Two fans cool the electronics that stand on top of a battery, inside a sealed hull. Design what holds them, together with a small reserve battery, at the large battery's end.

1. The large battery offers two M6 threads, 140 mm apart on a level line. Spacers 20 mm across hold the part 25 mm off. This line is the datum.
2. The electronics' tray lies 98 mm above it. The fans must blow just over the tray.
3. Each fan is 80 mm square, with a 76 mm opening and M4 screws on a 71.5 mm square. It weighs 110 g.
4. The reserve battery weighs 360 g and covers 56 × 60 mm. Its M5 screws are 70 mm apart, and it must hang in the fans' intake air, below them.
5. The hull leaves 230 mm of width, and 210 mm of height above the line.
6. Handling shocks reach 3 g.

The yearly need is ten.

One upright plate can hold all three units. It is laser-cut from 6 mm 6061-T6, then drilled and tapped, so no nuts are needed behind it: the fans' M4 × 30 screws pass 25 mm of frame and enter the plate by 5 mm, which gives them seven turns, and M5 gets seven too.

The fans' centres are 142 mm above the datum line, which puts their lower edges 4 mm above the tray. They stand 82 mm apart, leaving 2 mm between the frames. The plate is 168 mm wide and 201 mm high, from 15 mm below the line to 186 mm above it. The 76 mm openings leave 5 to 6 mm of metal round and between them, enough because the fans' own frames back those strips.

The reserve battery's threads lie 20 mm above the line. Its top then stays 52 mm below the fans, and its weight sits close to the two 6.6 mm mounting holes. At 3 g the whole panel tips about the line with roughly 2 N·m, which is about 100 N on each M6 screw.

The model, in build123d:

```python
"""Fan panel, drawn lying flat. x runs along the datum line, y is up, and z points away from the large battery; z = 0 is the face on the spacers."""

from build123d import *

CLEAR = {3: 3.4, 4: 4.5, 5: 5.5, 6: 6.6, 8: 9, 10: 11, 12: 13}
HANDLE_SPAN = 140
TRAY_T = 6
FAN = (80, 25)
FAN_BORE = 76
FAN_BOLT = 35.75
FAN_UP = 142
RESERVE_BOX = (56, 60, 80)
DOWN = (Align.CENTER, Align.CENTER, Align.MAX)


def spots(points, z=0):
    return [Pos(x, y, z) for x, y in points]


def corners(x, y, z=0):
    return spots([(i * x, j * y) for i in (-1, 1) for j in (-1, 1)], z)


def on(frames, places):
    return [f * p for f in (frames if isinstance(frames, list) else [frames]) for p in places]


def lifted(places, height):
    return [p * Pos(0, 0, height) for p in places]


SIDES = (-1, 1)
HANDLE_HOLES = spots([(s * HANDLE_SPAN / 2, 0) for s in SIDES])
FAN_PLACES, FAN_HOLES, RESERVE_AT = spots([(s * (FAN[0] / 2 + 1), FAN_UP) for s in SIDES], TRAY_T), corners(FAN_BOLT, FAN_BOLT), Pos(0, 20, TRAY_T)


def box_holes(length, x=0, y=0):
    return spots([(x + s * (length / 2 + 7), y) for s in SIDES])


def bore(places, d, depth):
    with Locations(*places):
        Cylinder(d / 2, depth, align=DOWN, mode=Mode.SUBTRACT)


PANEL_TAPS = [(on(FAN_PLACES, FAN_HOLES), 4), (on(RESERVE_AT, box_holes(RESERVE_BOX[0])), 5)]

with BuildPart() as panel:
    with BuildSketch():
        with Locations((0, -15)):
            RectangleRounded(2 * FAN[0] + 8, FAN_UP + FAN[0] / 2 + 19, 6, align=(Align.CENTER, Align.MIN))
    extrude(amount=TRAY_T)
    bore(FAN_PLACES, FAN_BORE, TRAY_T)
    bore(lifted(HANDLE_HOLES, TRAY_T), CLEAR[6], TRAY_T)
    for places, d in PANEL_TAPS:
        bore(places, d, TRAY_T)

result = panel.part
```
